We need the shoulder piece that closes the gap between a pool robot's cover and its side disc, and lets the lifting handle swing through. Datum: the handle's pivot axis at the robot's mid-plane; X outward, Y along travel, Z up.

- The cover ends at X = 180 in an arch of 128 mm radius about Z = -80.
- The disc, 224 mm across, is centred at Z = -64. Its back edge lies at X = 212 there and leans 2.5° inward toward the top. Its own shoulders fill the corners beyond Y = ±86 below Z = -14; from X = 205 outward their top edge climbs at 45°.
- The handle's arm fills X = 185.6 to 203.2 and must stop 81° either side of upright, its underside then at Y = ±105, Z = -7. A dropped handle brings about 1 J to each side.
- Frame posts end at X = 188, Y = ±48, Z = -30, cored for 3.5 mm thread-forming screws.
- Behind the disc, a plate of the side panel lies at X = 204 to 206.6 and reaches up to Z = -43.
- A driver must reach the pivot, with its 23 mm head, and cover screws at Y = ±66, Z = 10.

Sun and chlorinated water. 30,000 a year.

The piece is a visible skin in full sun, so it is ASA, injection moulded with a 2.6 mm wall. Its outer face blends the cover's arch into the disc's rim, with 0.4 mm seams to both.

The slot runs from X = 185 to 203.8, which leaves the arm 0.6 mm on each side. Its ends are the handle's stops. They fall 12° toward the robot's middle, so the arm lands on the skin's outer edge, next to the disc's shoulder, and not on the unsupported inner edge. A slide from above forms the slot. The slot's sides are drawn parallel and would drag on the slide, so they must open upward by 0.7° each; at the crown that takes 0.7 mm a side and leaves 2.3 mm of plastic toward the disc.

Two sunk cups reach down to the frame's posts, with 2.5 mm of floor under each screw head. A 25 mm hole lets the pivot's head through, and two 9 mm holes admit a driver to the cover's screws, so those can be reached with the arch in place.

The part in FreeCAD (millimetres):

```python
"""Slotted arch. The top of the shoulder, with the slot in which the handle swings.
X runs along the travel, Y up and Z outward; the origin lies at the robot's mid-plane, 216 below the pivot's axis."""

import math
import FreeCAD as App
import Part
from FreeCAD import Vector

WALL = 2.6                    # of all the large mouldings
DRAFT = 0.012                 # slope of the round bosses and holes, 0.7 degrees
SEAM = 0.4                    # gap between two covers
CUP_FLOOR = 2.5               # under the head of a sunk screw
CLEAR = {2.9: 3.2, 3.5: 3.9, 4.2: 4.6}
HOOD_X = 180
HOOD_Z = 136
HOOD_R = 128
COVER_SCREW = (66, 226)
DISC_Z = 152
DISC_X = 215
DISC_LEAN = 2.5
DISC_SKIRT = 3
SHOULDER_Z, SLOT_X, SLOT_END = 202, (185, 203.8), (105, 209)
SLOT_BEVEL, SLOT_BEVEL_L = 12, 15
PLATE_TOP = 173
ARCH_SCREW = (48, 186)
POST_X = 188
PIVOT_Z = 216


def both(u, v):
    return [(u, v), (-u, v)]


def oval(a, b, y):
    """An ellipse that starts at its lowest point."""
    ring = Part.Wire([Part.makeCircle(1)])
    return ring.transformGeometry(App.Matrix(0, a, 0, 0,
                                             -b, 0, 0, y,
                                             0, 0, 1, 0,
                                             0, 0, 0, 1))


def post(d, z0, z1, at):
    """A round boss or cored hole, d across at z0, that narrows toward z1, below it."""
    tip = d / 2 - (z0 - z1) * DRAFT
    return Part.makeCone(tip, d / 2, z0 - z1, Vector(at[0], at[1], z1))


def block(x, y, z):
    return Part.makeBox(x[1] - x[0], y[1] - y[0], z[1] - z[0], Vector(x[0], y[0], z[0]))


def leaning(x, share=1.0):
    """The disc's plane: through its centre at x, its top leaning inward."""
    return App.Placement(Vector(0, DISC_Z, x), App.Rotation(Vector(1, 0, 0), -DISC_LEAN * share))


def shoulder(inset):
    """The rounded step from the cover's arch to the rim of the disc."""
    rows = ((HOOD_X - 2, HOOD_R, HOOD_Z, 264, 0), (196, 126.2, 138, 263.7, 0.4), (206, 120.5, 144, 263.4, 0.8),
            (DISC_X - 1.5, 110.6, DISC_Z, 262.5, 1))
    sections = []
    for (x, half, centre, top, share), steep in zip(rows, (1, 1.05, 1.3, 1.6)):
        ring = oval(half - inset * steep, top - centre - inset, centre - DISC_Z)
        sections.append(ring.transformed(leaning(x, share).toMatrix()))
    return Part.makeLoft(sections, True, False, False, 8)


def wing_zone(gap=0.0):
    """Where the disc's own shoulder lies, on one side, its top raised by gap."""
    top = SHOULDER_Z + gap
    low = HOOD_X + SEAM - 9 * gap
    points = [(120, low), (top, low), (top, 205), (top + 10, 215), (120, 215), (120, low)]
    edge = Part.makePolygon([Vector(86, y, z) for y, z in points])
    return Part.Face(edge).extrude(Vector(60, 0, 0))


def behind(x):
    """All that lies inboard of the disc's plane through x."""
    return block((-150, 150), (-150, 150), (-60, 0)).transformed(leaning(x).toMatrix())


def slot_section(x, y, r=2):
    """The slot's outline at x, with its two lower corners rounded."""
    z0, z1 = SLOT_X
    k = r * (1 - math.sqrt(0.5))
    a, b = Vector(x, y, z1 - r), Vector(x, y, z0 + r)
    c, d = Vector(x, y + r, z0), Vector(x, 320, z0)
    e, f = Vector(x, 320, z1), Vector(x, y + r, z1)
    return Part.Wire([
        Part.LineSegment(a, b).toShape(),
        Part.Arc(b, Vector(x, y + k, z0 + k), c).toShape(),
        Part.LineSegment(c, d).toShape(),
        Part.LineSegment(d, e).toShape(),
        Part.LineSegment(e, f).toShape(),
        Part.Arc(f, Vector(x, y + k, z1 - k), a).toShape(),
    ])


def handle_slot():
    """Its ends fall inward, so that the arm lands on their outer edge, which the disc's shoulder bears."""
    (y, z), fall = SLOT_END, SLOT_BEVEL_L * math.tan(math.radians(SLOT_BEVEL))
    half = [(y - SLOT_BEVEL_L, z - fall), (y + 2 * SLOT_BEVEL_L, z + 2 * fall)]
    sections = [slot_section(u, v) for u, v in [(-u, v) for u, v in half[::-1]] + half]
    return Part.makeLoft(sections, True, True)


back = DISC_X - DISC_SKIRT - SEAM
room = shoulder(WALL).common(behind(back - WALL))

part = shoulder(0).common(behind(back))
part = part.common(block((-140, 140), (PLATE_TOP + 3, 280), (HOOD_X + SEAM, 230)))
part = part.cut(room)
wing = wing_zone(SEAM)
part = part.cut(wing).cut(wing.mirror(Vector(0, 0, 0), Vector(1, 0, 0)))
part = part.cut(handle_slot()).removeSplitter()

# screw cups, and the way in for the handle's pivot and the cover's screws
for at in both(*ARCH_SCREW):
    part = part.fuse(post(13.4, back - 2.5, POST_X, at)).removeSplitter()
    part = part.cut(post(8.8, back + 2, POST_X + CUP_FLOOR, at))
    part = part.cut(post(CLEAR[3.5], POST_X + CUP_FLOOR, POST_X, at))
part = part.cut(post(25, back + 2, 200, (0, PIVOT_Z)))
for at in both(*COVER_SCREW):
    part = part.cut(post(9, back + 2, 200, at))

result = part.removeSplitter()
Part.show(result)
```
